A vacuum-formed ABS side panel of about 1.5 kg is screwed on along its top. Lower down no screw can be reached, so there it has to push on by hand and pull off again for service.

We need the piece on the panel that does this. Take the outer face of the steel side plate as zero, with outward positive. The panel's inner face is at 17.2 mm. The plate holds a rubber grommet with a 10 mm bore that reaches from -12 to 2 mm.

The panel must show no mark outside, and it shouldn't rattle while the truck drives. Indoors. There are two on each side of the truck, which makes 600 a year.

Nothing may show on the outside, so the peg is bonded to the panel's inner face. Making it of ABS too lets one adhesive suit both. An 18 mm base gives about 225 mm² of bond for a panel of 1.5 kg.

The base runs from 17.2 down to 2 mm, where its shoulder rests on the grommet's lip and sets the panel's distance. A 10 mm neck fills the bore, so the rubber holds it without play.

Behind the grommet a barb of 11.5 mm snaps out. It has to squeeze the rubber by only 0.75 mm a side, which a hand can do on the way in. Its tip tapers to 7 mm and finds the hole while the panel hides it.

The panel must come off again too. A barb with a square back, a step of 0.75 mm, hooks behind the rubber and can tear it or draw the grommet out of the plate. So the back slopes at 45°, from 10 mm across at -11.5 to 11.5 mm at -12.25. It rides out over the rubber and still bears on it.

600 a year don't pay for a mould. The peg is sawn from rod, and both ends are turned in a collet.

The model, in CadQuery:

```python
"""Panel peg. Its wide end is bonded to the panel's inner face; the side plate's outer face is z = 0, Z points outward, and the barb lies behind the grommet."""

import cadquery as cq

SIDE_T = 10
SHEET_T = 2
PANEL_DEPTH = 18
PANEL_WALL = 2.8
BOSS_D = 18
PEG_HOLE = 14

PANEL_BOSS_L = SHEET_T + PANEL_DEPTH - PANEL_WALL

neck, barb = PEG_HOLE - 4, -SIDE_T - 2  # the barb's back slopes at 45 deg past the grommet's end, so that the peg pulls out again
stem = (
    cq.Workplane("XZ")
    .polyline([
        (0, barb - 7),
        ((neck - 3) / 2, barb - 7),
        ((neck + 1.5) / 2, barb - 2),
        ((neck + 1.5) / 2, barb - 0.25),
        (neck / 2, barb + 0.5),
        (neck / 2, 2),
        (0, 2),
    ])
    .close()
    .revolve(360, (0, 0, 0), (0, 1, 0))
)
peg = (
    cq.Workplane("XY", origin=(0, 0, 2))
    .circle(BOSS_D / 2)
    .extrude(PANEL_BOSS_L - 2)
    .edges("%CIRCLE")
    .chamfer(0.5)
    .union(stem)
)

result = peg
```
